- The inner door of an incubator: users look through it at their samples without letting warm air out. 3,000 a year.
- Positions are from the chamber's middle, seen from the front.
- It closes in a recess 516 mm wide and 428 mm high, on a soft seal whose lip is 436 x 356 mm outside.
- Two hinges on the right clamp it between soft pads, 36 x 28 mm. Their screws, in 8 mm sleeves, pass through it 223 mm right and 192.3 mm up and down. It swings 105 degrees about an axis 246 mm right and 11 mm in front of it.
- The left edge carries a handle strip, which stands 2.5 mm past it and needs finger room.
- Spring catches near the left end need 7 mm above and below the door.
- Inside it is up to 80 °C. Room air or a cold splash may strike it at 20 °C.

Users must see in, and the door may be 60 K hotter than what splashes it. Plain glass can crack at such a step, so this is soda-lime glass that is toughened last. All cutting, edge grinding and drilling comes before, because toughened glass can't be worked.

The pane is 499 x 414 x 5 mm and weighs 0.499 x 0.414 x 0.005 x 2,500 = 2.6 kg. Its height leaves the catches their 7 mm. The left edge stops 14 mm from the recess's side for the handle strip. The right edge can come within 3 mm, since it moves away from that side as the door opens. All round, the glass reaches at least 26 mm past the seal's lip.

The two holes are 8.2 mm for the 8 mm sleeves, so the screws don't touch the glass. They leave 10.6 mm to the nearest edge, over twice the thickness. A 0.5 mm bevel along the outer edges removes the chips from which cracks start. Drilling chips the holes' rims too, and the hinges load the glass there, so sharp rims could crack in toughening or in use. Each hole therefore has the same 0.5 mm bevel on both faces, ground before toughening. It widens the hole to 8.2 + 2 x 0.5 = 9.2 mm at the faces, well within the 28 mm pads.

CAD program (OpenSCAD, mm):

```openscad
// Glass pane.

$fn = 96;

RECESS_H = 428;
PANE_X = [-244, 255];
PANE_H = 414;
PANE_T = 5;
PANE_R = 2;
ARRIS = 0.5;
GLASS_X = 246;
CLAMP_H = 37;
CLAMP_SCREW = -23;
WASHER = 1.6;
CLAMP_Z = RECESS_H / 2 - 2 * WASHER - CLAMP_H / 2;
PANE_HOLE = 8.2;
BOTH = [-1, 1];

// drilled holes with an arris at both faces; the cones run on past the face and into the hole
module holes(places, d, reach = 8) {
    for (p = places)
        translate(p) {
            cylinder(d = d, h = 2 * reach, center = true);
            cylinder(r1 = d / 2 + 3 * ARRIS, r2 = d / 2 - ARRIS, h = 4 * ARRIS, center = true);
            translate([0, 0, PANE_T])
                cylinder(r1 = d / 2 - ARRIS, r2 = d / 2 + 3 * ARRIS, h = 4 * ARRIS, center = true);
        }
}

// rounded corner post with an arris at each end
module corner() {
    cylinder(r = PANE_R - ARRIS, h = PANE_T);
    translate([0, 0, ARRIS])
        cylinder(r = PANE_R, h = PANE_T - 2 * ARRIS);
}

module pane() {
    difference() {
        hull()
            for (x = [PANE_X[0] + PANE_R, PANE_X[1] - PANE_R], s = BOTH)
                translate([x, s * (PANE_H / 2 - PANE_R), 0])
                    corner();
        holes([for (s = BOTH) [GLASS_X + CLAMP_SCREW, s * CLAMP_Z, 0]], PANE_HOLE);
    }
}

pane();
```
